A household robot needs a panel that fills a notch in its side wall and carries a loudspeaker, 28 mm across with a rim 3 mm thick, letting the sound out and keeping fingers off the cone; 100,000 are needed a year. Measured from the wall's lower edge, the notch is open below, 36 mm high, 42.3 mm wide at the bottom and 41 mm at the top, with 5 mm corner radii, in a wall 2.5 mm thick whose outer radius is 165 mm at that edge and which leans in by 0.6 degrees. The loudspeaker's axis lies 19 mm up on the centreline, a lip of the lower body rises 2 mm behind the edge, and the panel slides in from below and must not pull outward.

The panel continues the wall, so it takes the same curve, lean and 2.5 mm thickness, with 0.2 mm of clearance in the notch. I mould it in ABS. A flange behind each side reaches at least 2.4 mm past the notch's edge, which stops it from pulling out; the flanges start 3 mm up, clear of the lip.

A round collar with a 1.5 mm wall takes the loudspeaker's rim to its full 3 mm depth. In front of the cone an opening 26.8 mm across leaves a narrow ledge for the rim. Nineteen holes of 2.4 mm on a 6 mm pitch give 19 × 4.5 = 86 mm² for the sound, and the outermost still fall inside that opening. All holes run parallel to the panel's facing direction rather than radially, so plain pins in the mould form them without slides. They lie in a shallow round field, 0.25 mm deep.

CAD program (FreeCAD, mm):

```python
"""Speaker panel. The z axis is the axis of the round wall; the wall's lower edge, the seam, lies at z = 26."""

import math

import FreeCAD as App
import Part
from FreeCAD import Vector

DRAFT = 0.6
LEAN = math.tan(math.radians(DRAFT))
WALL = 2.5
BODY_R = 165
SEAM = 26
PANEL_HALF = 20.5
PANEL_TOP = 62
PANEL_MID = 45
VENT_D, VENT_PITCH, VENT_FIELD = 2.4, 6, 33
SPEAKER_D, SPEAKER_R = 28, 160.8


def wall_r(z):
    """Radius of the outer wall, which leans in above the seam."""
    return BODY_R - (z - SEAM) * LEAN


def pad(d, x0, x1, draft=DRAFT):
    """A round pad on the panel's axis from x0 to x1, narrowing toward x1."""
    height = abs(x1 - x0)
    way = Vector(1 if x1 > x0 else -1, 0, 0)
    r1 = d / 2 - height * math.tan(math.radians(draft))
    return Part.makeCone(d / 2, r1, height, Vector(x0, 0, PANEL_MID), way)


def turned(profile):
    """Revolves a profile of (radius, z) about the z axis."""
    # drawn on the -x side, so that the closing edge stays clear of the panel
    points = [Vector(-r, 0, z) for r, z in profile]
    face = Part.Face(Part.makePolygon(points + points[:1]))
    return face.revolve(Vector(0, 0, 0), Vector(0, 0, 1), 360)


def honeycomb(rows, pitch=VENT_PITCH):
    """Hole centres: so many in each row."""
    return [((i - (n - 1) / 2) * pitch, (k - (len(rows) - 1) / 2) * pitch * math.sin(math.pi / 3))
            for k, n in enumerate(rows) for i in range(n)]


def panel_outline(grow):
    """The panel's outline, extruded along x, with its top corners rounded."""
    half, top = PANEL_HALF + grow, PANEL_TOP + grow
    corners = [(-half - 0.7, SEAM - 4), (half + 0.7, SEAM - 4), (half, top), (-half, top)]
    points = [Vector(100, y, z) for y, z in corners]
    prism = Part.Face(Part.makePolygon(points + points[:1])).extrude(Vector(100, 0, 0))
    top_corners = [e for e in prism.Edges if e.Length > 99 and e.CenterOfMass.z > PANEL_MID]
    return prism.makeFillet(5, top_corners)


def panel_blank():
    """A piece of the side wall that faces +x, with a flange behind each side."""
    inner = lambda z: wall_r(z) - WALL
    blank = turned([(inner(SEAM), SEAM), (BODY_R, SEAM), (wall_r(65), 65), (inner(65), 65)])
    root = turned([(inner(29) - 1, 29), (inner(29) + 1, 29), (inner(56) + 1, 56), (inner(56) - 1, 56)])
    flange = turned([(inner(29) - 1.5, 29), (inner(29) - 0.05, 29), (inner(56) - 0.05, 56), (inner(56) - 1.5, 56)])
    sides = [Part.makeBox(100, 5.5, 50, Vector(100, y, 20)) for y in (-23.5, 18)]

    # the roots join the whole ring before the outline trims both together
    for side in sides:
        blank = blank.fuse(root.common(side)).removeSplitter()
    blank = blank.common(panel_outline(-0.2)).removeSplitter()
    for side in sides:
        blank = blank.fuse(flange.common(side)).removeSplitter()
    return blank


p = panel_blank()
p = p.fuse(pad(SPEAKER_D + 3.2, BODY_R - 2.4, SPEAKER_R - 3)).removeSplitter()  # seat of the loudspeaker
p = p.cut(pad(SPEAKER_D + 0.2, SPEAKER_R - 4, SPEAKER_R, 1))
p = p.cut(pad(SPEAKER_D - 1.2, SPEAKER_R - 1, BODY_R - 2.8, 1))
p = p.cut([
    Part.makeCylinder(VENT_D / 2, BODY_R + 1 - SPEAKER_R, Vector(SPEAKER_R, y, PANEL_MID + z), Vector(1, 0, 0))
    for y, z in honeycomb([3, 4, 5, 4, 3])
])

# shallow field round the holes
field = turned([(BODY_R - 0.25, SEAM), (BODY_R + 1, SEAM), (BODY_R + 1, 65), (wall_r(65) - 0.25, 65)])
field = field.common(Part.makeCylinder(VENT_FIELD / 2, 20, Vector(150, 0, PANEL_MID), Vector(1, 0, 0)))
p = p.cut(field)

result = p.removeSplitter()
Part.show(result)
```
